Behind the seats of a small aircraft, a flat bulkhead keeps battery gas and fire out of the cabin. Its lower edge stops 50 mm above the floor, because the floor panel slides in beneath it late in assembly. This part closes that gap afterwards, from the cabin side. From the centre of the floor's top face, the cabin's side skins stand 618.8 mm out. A sill 50 mm wide and 48 mm high runs through on each side, centred at 455 mm. A soft cable transit 50 mm wide and 36 mm high stands on the floor in the middle. All joints are filled with fire-proof sealant. One is needed for each aircraft, 200 a year.

A flat strip laid on the bulkhead's front face closes the gap without any bend. I cut it by laser from 2 mm 5052-H32, since at 200 a year a tool for three notches is not worth making.

The strip is 75 mm high, 50 mm for the gap and 25 mm of lap on the bulkhead for the sealant to hold. Its length of 1,236.6 mm leaves 0.5 mm at each side skin.

The notches open downward, so the strip drops over what is already there. Those for the sills are 51 mm wide and 48.5 mm high, which gives 0.5 mm on each face. The middle one is 50 × 36 mm, the transit's own size, because the transit is soft and should fill it. Above each sill notch, 26.5 mm of sheet keeps the strip in one piece.

Against fire, the strip as drawn falls short. 5052 starts to melt at about 607 °C, and burning battery gas is hotter. The same outline must be cut from 1 mm stainless steel 304, which melts only at about 1,400 °C and makes the strip 0.68 kg instead of 0.46 kg. The bulkhead is of the same aluminium and must change too, or the fire comes through above the strip.

CAD program (CadQuery, mm):

```python
"""Bulkhead skirt."""

import cadquery as cq

SIDES = (1, -1)
DECK = 900
FLOOR = 902
HALF_WIDTH = 620
SKIN = 1.2
PLATE = 2
LAP = 25
CAGE_X = 455
BULKHEAD_Y = 395
BULKHEAD_Z = (952, 1982)
TRANSIT = (50, 16, 36)
CAGE_W, CAGE_H = 50, 50

SILL_TOP = DECK + CAGE_H


def make_bulkhead_skirt():
    """Closes the bulkhead down to the floor, over the sills and the cable transit.

    Drawn where it stands in the aircraft: the floor's top face is at z = 902, the bulkhead's front face at y = 393, and -y points forward.
    """
    half = HALF_WIDTH - SKIN - 0.5
    return (
        cq.Workplane("XZ", origin=(0, BULKHEAD_Y - PLATE, FLOOR))
        .rect(2 * half, BULKHEAD_Z[0] + LAP - FLOOR, centered=(True, False))
        .extrude(PLATE)
        # cage notches
        .pushPoints([(s * CAGE_X, 0) for s in SIDES])
        .rect(CAGE_W + 1, SILL_TOP + 0.5 - FLOOR, centered=(True, False))
        .cutThruAll()
        # cable transit
        .pushPoints([(0, 0)])
        .rect(TRANSIT[0], TRANSIT[2], centered=(True, False))
        .cutThruAll()
    )


result = make_bulkhead_skirt()
```
